An underwater lamp stands out sideways from an upright cage post on a submersible, and this piece holds it there. The post is a stainless tube, 32 mm across. The lamp's yoke has a flat foot, 26 mm wide and 5 mm thick, which must face squarely outboard 146 mm from the post's axis; one M10 × 16 screw holds it, and the crew loosen it to aim the lamp. The lamp's middle is 92 mm beyond the foot. People will grab the lamp when they climb aboard, so allow 500 N there in any direction. Seawater all its life. Ten are needed a year.

The worst load is the grab: 500 N at the lamp's middle, 222 mm from the post's surface, makes 111 N m at the root. A solid 25 mm rod has 1,530 mm³ there and sees 72 MPa, against about 205 MPa for 316 at yield. A tube could carry that as well, but it would need a welded plug for the screw; the rod is simply drilled and tapped M10, 16 mm deep, and the screw uses 11 mm of it.

The rod is sawn to length, and its inner end is notched to the post's 32 mm curve, so it can be welded all round. Being the post's own kind of steel, it welds to it without trouble. The outer end is left flat and nearly as wide as the yoke's foot, which gives the foot a full seat when the screw is tightened again after aiming.

CAD program (build123d, mm):

```python
"""Lamp arm. Z runs outboard from the post's axis, and X up along the post."""

from build123d import *

PITCH = {3: 0.5, 4: 0.7, 5: 0.8, 6: 1, 8: 1.25, 10: 1.5, 12: 1.75, 16: 2}
FINE = 1.5  # pitch of any size that PITCH leaves out
TUBE_D = 32
STUB_D = 25
LAMP_ARM_L = 146
X = Vector(1, 0, 0)
Z = Vector(0, 0, 1)
UP = (Align.CENTER, Align.CENTER, Align.MIN)


def at(origin, z=Z, x=None):
    return Location(Plane(origin=origin, x_dir=x, z_dir=z))


def bore(points, along, d, depth):
    with Locations(*[at(p, along) for p in points]):
        Cylinder(d / 2, depth, align=UP, mode=Mode.SUBTRACT)


def tapped(points, along, d, depth, spare=3):
    """A blind thread, with its core hole `spare` pitches deeper."""
    pitch = PITCH.get(d, FINE)
    bore(points, along, d, depth)
    bore(points, along, round(d - pitch + 0.01, 1), depth + spare * pitch)


def boss(start, along, d, length):
    with Locations(at(start, along)):
        Cylinder(d / 2, length, align=UP)


def notch(centre, along, d):
    """The saddle where a tube of diameter d crosses."""
    bore([Vector(centre) - Vector(along).normalized() * d], along, d, 2 * d)


with BuildPart() as part:
    boss((0, 0, 8), Z, STUB_D, LAMP_ARM_L - 8)
    notch((0, 0, 0), X, TUBE_D)
    tapped([(0, 0, LAMP_ARM_L)], -Z, 10, 16)

result = part.part
```
